- Joins a motor's shaft rigidly to a robot joint's shaft and supports that shaft's free end.
- Datum: the motor shaft's end face; distances run forward to the joint or back to the motor.
- Motor shaft: 14 h6, 25.5 mm long. Its 5 × 5 × 20 key points down, is centred 12 back, and its top lies 9.0 from the axis.
- Joint shaft: 11 h6, ending 2 forward. A flat for a locking screw faces up, centred 19 forward.
- The motor's fixed front lies 27 back.
- Both turn in a 35 mm tunnel with access from above.
- Load: 4.8 N·m peak in both directions, 250 N across at 10 forward, 100 N along. Speed 3,000 r/min.
- Oil mist; 10,000 a year.

The joint's shaft needs support, so the coupling has to be stiff: one turned piece of C45, 28 across and 49 long. It clears the tunnel by 3.5 all round and the motor's front by 2.

Two bores meet at a step. The 14 H7 side is 25 deep and its floor stops on the motor shaft's end. The 11 H7 side is 24 deep and takes 22 of the joint's shaft.

On the motor side the key carries 4.8 / 0.007 = 686 N. Its slot ends blind, so a 20 mm relief, 4 wide, gives the slotting tool chip room. The slot's corners lie 9.63 from the axis. A 19 mm relief would end 0.13 short of them, and over the last 0.13 of the slot's depth the tool's corners wouldn't run free; 20 mm clears them by 0.37 and leaves a 4 mm wall. An M4 screw over the key holds the sleeve lengthwise.

An M5 screw, 5 from the free end, meets the joint shaft's flat in an 8.5 mm wall. With friction of 0.15, peak torque needs about 2.9 kN from it. That grip needs testing.

CAD program (CadQuery, mm):

```python
"""Sleeve.

z runs from its free end, 24 forward of the motor shaft's end, toward the motor; y points up.
SHAFT_FRONT and KEY_Z count from the motor's mounting face, 30 back from that shaft's end.
"""

import cadquery as cq

SHAFT_FRONT = -30
KEY_W = 5
KEY_Z = -18
SLEEVE_D = 28
SLEEVE_L = 49
SLEEVE_BORE = 11  # H7, for the driven shaft
SLEEVE_SEAT_D, SLEEVE_SEAT_L = 14, 25  # H7; its floor stops on the shaft's end
SLEEVE_RELIEF_D, SLEEVE_RELIEF_W = 20, 4  # chip room under the keyway, whose corners lie 9.63 from the axis
SLEEVE_KEYWAY = 9.3  # DIN 6885, from the axis
SLEEVE_CHAMFER = 0.8
SET_SCREW_FROM_END, SET_SCREW_SINK = 5, 5.8

SLEEVE_STEP = SLEEVE_L - SLEEVE_SEAT_L
SLEEVE_Z = SHAFT_FRONT - SLEEVE_STEP
KEY_SCREW_Z = KEY_Z - SLEEVE_Z

r, bore, seat, relief = SLEEVE_D / 2, SLEEVE_BORE / 2, SLEEVE_SEAT_D / 2, SLEEVE_RELIEF_D / 2
sleeve = (
    cq.Workplane("XZ")
    .polyline([(bore + 0.3, 0), (r - SLEEVE_CHAMFER, 0), (r, SLEEVE_CHAMFER), (r, SLEEVE_L - SLEEVE_CHAMFER), (r - SLEEVE_CHAMFER, SLEEVE_L),
               (seat + 0.2, SLEEVE_L), (seat, SLEEVE_L - 0.2), (seat, SLEEVE_STEP + SLEEVE_RELIEF_W), (relief, SLEEVE_STEP + SLEEVE_RELIEF_W),
               (relief, SLEEVE_STEP), (bore, SLEEVE_STEP), (bore, 0.3)])
    .close()
    .revolve(360, (0, 0, 0), (0, 1, 0))
)
keyway = (
    cq.Workplane("XY", origin=(0, -SLEEVE_KEYWAY, SLEEVE_STEP + 1))
    .box(KEY_W, SLEEVE_KEYWAY, SLEEVE_SEAT_L, centered=(True, False, False))
)
# M5, for the driven shaft
set_screw = (
    cq.Workplane("XY", origin=(0, 0, SET_SCREW_FROM_END))
    .polyline([(0, 0), (5 / 2, 0), (5 / 2, r - (SET_SCREW_SINK - 5) / 2), (SET_SCREW_SINK / 2, r), (0, r)])
    .close()
    .revolve(360, (0, 0, 0), (0, 1, 0))
)
key_screw = cq.Workplane("XZ", origin=(0, 0, KEY_SCREW_Z)).circle(4 / 2).extrude(r)  # M4 over the key

result = sleeve.cut(keyway).cut(set_screw).cut(key_screw)
```
